On a hinged vacuum clamp, a swinging bolt joins the two free ends. A wing nut on it is tightened by hand. Distances are from the axis of the pin on which the bolt swings.

- Pin: 3 mm across, fixed in a fork 5.7 mm wide at the pin, with its root 6.7 mm away.
- The fork in the other end, which the bolt swings into, narrows to 5.4 mm.
- Nut: M5 thread 10 mm long, bored through beyond it. Its bearing face is 17.7 mm away with the clamp shut, and about 32 mm when the clamp is first laid round a loose joint. At least 3 mm of thread must catch there.
- Pull about 1 kN, from 1 N·m at the nut.
- Indoor air, handled often.
- 3,000 a year.

The loose joint sets the length: 32 mm to the nut plus 3 mm of thread, and a little for the end chamfer, gives 36 mm. The thread covers the last 22 mm, so it starts at 14 mm and the nut can still run down to 17.7 mm and beyond.

The eye is a 7.6 mm ball with two flats 5.2 mm apart, which swings freely in the fork and stays 2.9 mm off its root. Its 3.2 mm hole turns easily on the pin. Through the hole about 19 mm² of steel is left, more than the 14.2 mm² of the M5 thread, so the eye is not the weak place. At 1 kN the thread sees 70 MPa.

That is low enough for free-cutting steel. Ball and shank are turned from bar in one go, then the flats are milled and the eye drilled. A 5 µm nickel coat guards against rust from handling.

The model, in FreeCAD:

```python
"""Eye bolt."""

import FreeCAD as App
import Part
from FreeCAD import Vector

EDGE, FIT = 0.3, 0.1  # half the end chamfer; how far each flat stands proud of the shank
BOLT_D = 5
BOLT_L = 36
EYE_D = 7.6
EYE_HOLE = 3.2

# Eye: a ball with two flats
width = BOLT_D + 2 * FIT
eye = Part.makeSphere(EYE_D / 2)
eye = eye.common(Part.makeBox(2 * EYE_D, width, 2 * EYE_D, Vector(-EYE_D, -width / 2, -EYE_D)))

# Shank, chamfered at its top end
shank = Part.makeCylinder(BOLT_D / 2, BOLT_L)
rim = [e for e in shank.Edges if abs(e.CenterOfMass.z - BOLT_L) < 1e-4]
shank = shank.makeChamfer(2 * EDGE, rim)

bolt = eye.fuse(shank).removeSplitter()

# Hole through the eye, along y
bolt = bolt.cut(Part.makeCylinder(EYE_HOLE / 2, 2 * EYE_D, Vector(0, -EYE_D, 0), Vector(0, 1, 0)))

result = bolt
Part.show(result)
```
